- This plate closes the top of a drone's frame corner and holds the upper end of a folding arm's pivot and lock.
- Datum: where the boom axis (X, outward) crosses the cross tube axis; Y points to the arm's side.
- Tube clamps below take M3 screws at X -44 and 20.5 with Y ±20, and at X ±20 with Y -52 and -29.
- Arm pivot: 4.96 mm pin at (-35.4, 32.7). Arm lock: 5 mm screw shank at (-4.6, 61.3), put in by hand.
- Upright walls, 2 mm thick, locate by 14 mm tabs at (25.4, -40) and (25.4, 42), along Y, and at (10.3, 69.7), turned -35° from X.
- Worst load: 980 N in the plate's plane at the pin; the lock may not share it. The rotor also lifts the arm against the plate with up to 85 N.
- Outdoors, with pesticide spray.
- 400 a year.

The heaviest load lies in the plane, so a flat plate does the work and its thickness follows from the pin. At 1.9 mm, 980 N on a 4.96 mm pin gives 980 / (4.96 x 1.9) = 104 MPa in bearing, well below the roughly 275 MPa yield of aluminium 6061-T6. The arm's lift bends the plate less than that: with all 85 N at the lock, 41.3 mm from the line of the boom clamps' screws, where the plate is 73.2 mm wide without the holes, it gives 85 x 41.3 x 6 / (73.2 x 1.9²) = 80 MPa.

The outline is laser cut and hugs the clamps and the arm's root, with 3 mm corners. It keeps more than 8 mm of metal outside the pin and the lock. The holes are drilled in a jig, because pivot and lock must line up with a second plate below.

The pivot hole is then reamed to 5.0 mm, 0.04 mm over the pin, to hold it without rattle. The lock hole is 5.2 mm, so the screw goes in by hand. The clamp holes are 3.4 mm. The tab slots are 2.2 mm wide, 0.2 mm over the walls.

CAD program (CadQuery, mm):

```python
"""Corner plate. The places below are measured from the drone's middle, and at_corner moves them to the brief's datum.
Z = 0 is the middle of the plate's thickness, 20.95 above the tube axes."""

import math
import cadquery as cq

BOOM_Y, CROSS_X = 190, 700
BODY_T = 2
CORNER_T = 1.9
M3_CLEAR = 3.4
CLAMP_PITCH = 40
TAB_L = 14
TAB_PLAY = 0.2
PIN_D = 5
BOOM_CLAMPS_X, CROSS_CLAMPS_Y = (656, 720.5), (138, 161)
CORNER_OUTLINE = [(729, 131), (729, 251), (699, 272), (649, 223), (649, 166), (673, 160), (673, 131)]
CORNER_WALL_X = 725.4
CORNER_TABS_Y = (150, 232)
CHEEK_AT = (710.3, 259.7)
CHEEK_ANGLE = -35
ARM_ROOT = (680, 237)
ARM_ANGLE = 47
PIVOT_V = 21
LOCK_HOLE = 5.2


def sin(degrees):
    return math.sin(math.radians(degrees))


def cos(degrees):
    return math.cos(math.radians(degrees))


def arm_point(along, across):
    """A place in plan at the +X +Y corner: along the arm from its root, and across it away from the boom."""
    return (ARM_ROOT[0] - along * cos(ARM_ANGLE) + across * sin(ARM_ANGLE), ARM_ROOT[1] + along * sin(ARM_ANGLE) + across * cos(ARM_ANGLE))


CORNER_HOLES = [(x, BOOM_Y + side * CLAMP_PITCH / 2) for x in BOOM_CLAMPS_X for side in (1, -1)] + [
    (CROSS_X + side * CLAMP_PITCH / 2, y) for y in CROSS_CLAMPS_Y for side in (1, -1)]


def at_corner(spots):
    return [(x - CROSS_X, y - BOOM_Y) for x, y in spots]


def corner_plate(lock_hole):
    slot_l, slot_w = TAB_L + BODY_T + TAB_PLAY, BODY_T + TAB_PLAY
    return (
        cq.Workplane("XY")
        .polyline(at_corner(CORNER_OUTLINE)).close()
        .extrude(CORNER_T / 2, both=True)
        .edges("|Z").fillet(3)
        .faces(">Z").workplane(origin=(0, 0, 0))
        .pushPoints(at_corner([(CORNER_WALL_X, y) for y in CORNER_TABS_Y]))
        .slot2D(slot_l, slot_w, 90).cutThruAll()
        .pushPoints(at_corner([CHEEK_AT]))
        .slot2D(slot_l, slot_w, CHEEK_ANGLE).cutThruAll()
        .pushPoints(at_corner(CORNER_HOLES)).hole(M3_CLEAR)
        .pushPoints(at_corner([arm_point(0, -PIVOT_V)])).hole(PIN_D)
        .pushPoints(at_corner([arm_point(0, PIVOT_V)])).hole(lock_hole)
    )


result = corner_plate(LOCK_HOLE)
```
